Each lower front corner of a vehicle's body needs a removable cover, one left and one right.

Measure from the body's front corner, and heights from the floor.
- The deck's top is at 350 mm; a fixed panel begins above at 432.6 mm.
- The side panel begins 125.6 mm behind the corner. The front plate ends 37.6 mm in from the side.
- Threaded posts for M4 screws stand on the side, 62 and 115 mm behind the corner, with screws at heights of 368 and 415 mm.
- Joints should be under 2 mm wide.
- The cover takes hosing and light knocks.
- Total for the year: 120, with as few different pieces as possible.

The two screw heights allow a useful economy. Their middle is 391.5 mm, and a cover from 351 to 432 mm has the same middle. The piece is therefore symmetric top to bottom, and the left cover turned over is the right one. One blank and one fold serve all 120.

It is laser-cut from 1.21 mm DC01 and folded once. The long leg runs 125 mm along the side and the short one 37 mm across the front, so each joint is about 0.6 mm. The fold stiffens the corner, which is where a knock lands.

Four 5 mm holes give the M4 screws half a millimetre of play all round, for posts that have moved in welding. The rear pair lies 10 mm from the cover's edge and holds it flat beside the next panel. The short leg needs no screw. The piece is painted after folding.

CAD program (CadQuery, mm):

```python
"""Front corner cover."""

import cadquery as cq

SKIN = 1.21
PANEL_CLEAR = 5
POST_HOLES = (368, 415, 461, 503)
BODY_X = 330
BODY_Y = 375
PANEL_LOW = 351
FOLD_R = 2
RETURN_X = 293
HATCHES_TOP = 432
CORNER_Y = (-250, 307)
SIDE_POSTS_Y = (-313, 355)
EDGE_POST_Y = -260


def corner_cover(length, post, *edge_screw):
    """Wraps a lower corner of the body: x outward, y along the side from the corner, z from its middle."""
    half = (HATCHES_TOP - PANEL_LOW) / 2
    back = RETURN_X - BODY_X
    return (
        cq.Workplane("XY", origin=(0, 0, -half))
        .polyline([(back, 0), (0, 0), (0, length), (-SKIN, length), (-SKIN, SKIN), (back, SKIN)])
        .close()
        .extrude(2 * half)
        .edges(cq.selectors.NearestToPointSelector((0, 0, 0)))
        .fillet(FOLD_R + SKIN)
        .edges(cq.selectors.NearestToPointSelector((-SKIN, SKIN, 0)))
        .fillet(FOLD_R)
        .copyWorkplane(cq.Workplane("YZ"))
        .pushPoints([(y, z - PANEL_LOW - half) for y in (post, *edge_screw) for z in POST_HOLES[:2]])
        .circle(PANEL_CLEAR / 2)
        .cutBlind(-SKIN)
    )


result = corner_cover(BODY_Y + CORNER_Y[0], BODY_Y + SIDE_POSTS_Y[0], BODY_Y + EDGE_POST_Y)
```
